People beside a collaborative robot read its state from a glowing band near the tool. This part spreads the light of a small colour lamp strip all round. It sits in a rebate at the front of a Ø88 aluminium housing: the rebate is 4 mm deep and open to the outside, and its inner wall is Ø81.8 over the rearmost 0.7 mm and Ø79 in front of that, where the lamp strip sits. On one side the neck of a camera bracket, 26 mm wide and hollowed to Ø88, is screwed against the housing before the ring goes in, and reaches forward past the rebate. A metal flange closes its front and is drawn hard against the housing by eight screws. The lamp strip lies inside the ring's bore and reaches Ø81.4. The ring must look even from any side, stand up to water jets and wiping, and carry none of the screws' force. Quantity: 500 a year.

The ring has to pass light but hide the separate lamps, so I use frosted acrylic. It is a plain ring, so it can be turned and parted from tube, with no mould to pay for.

The outside is Ø87.6, which is 0.2 mm below the housing's skin, a step too slight to catch on. The camera bracket's neck is hollowed to the housing's own Ø88, so a flush ring would have no gap there and the neck could press on the acrylic. Ø87.6 leaves 0.1 mm under the neck even when the ring lies over by its play. The neck also hides 34° of the band, so from the camera's side the ring does not look even: it shows only to the left and right of the camera, and no change to the ring cures that. For an even band, the rebate, the lamp strip and the ring must move to the housing's rear end, which the neck and the camera leave clear. The same ring fits a like rebate there, but the strip's leads then need a new way in, clear of the dowel at that end and past the circuit board behind it. The brief puts the rebate at the front, so the even look is not met, and I put the choice to the lead engineer: move the band, or accept that the camera's side hides part of it. The Ø82 bore leaves 0.1 mm all round on the rebate's wall and clears the lamp strip by 0.3 mm. That gives a 2.8 mm wall for the light to scatter in.

The height is 3.8 mm in a 4 mm rebate. The spare 0.2 mm matters: the flange then lands on the housing, metal on metal, and the screws cannot crush or crack the acrylic. It also leaves room for a film of clear silicone to hold the ring and keep water out.

CAD program (build123d, mm):

```python
"""Light ring."""

import math
from build123d import *

MODULE = 88
LIGHT_RING = 3.8
LIGHT_RING_BORE = 82
LIGHT_RING_SINK = 0.2  # below the housing's skin, so that the camera bracket's neck clears the ring


def section(*corners):
    """A half section to revolve. Corners are (r, z) or (r, z, fillet); a list of (r, z) is a smooth curve."""
    with BuildSketch(mode=Mode.PRIVATE) as sketch:
        with BuildLine():
            ends = [(c[0], c[-1]) if isinstance(c, list) else (c[:2], c[:2]) for c in corners]
            for corner, (_, end), (start, _) in zip(corners, ends, ends[1:] + ends[:1]):
                if isinstance(corner, list):
                    Spline(corner)
                if math.dist(end, start) > 1e-6:
                    Line(end, start)
        make_face()
        for r, z, radius in (c for c in corners if isinstance(c, tuple) and len(c) == 3):
            fillet(sketch.vertices().sort_by_distance((r, z, 0))[0], radius)
    return Plane.XZ * sketch.sketch


def annulus(bore, outside, low, high):
    return section((bore / 2, low), (outside / 2, low), (outside / 2, high), (bore / 2, high))


with BuildPart() as ring:
    revolve(annulus(LIGHT_RING_BORE, MODULE - 2 * LIGHT_RING_SINK, 0, LIGHT_RING), Axis.Z)

result = ring.part
```
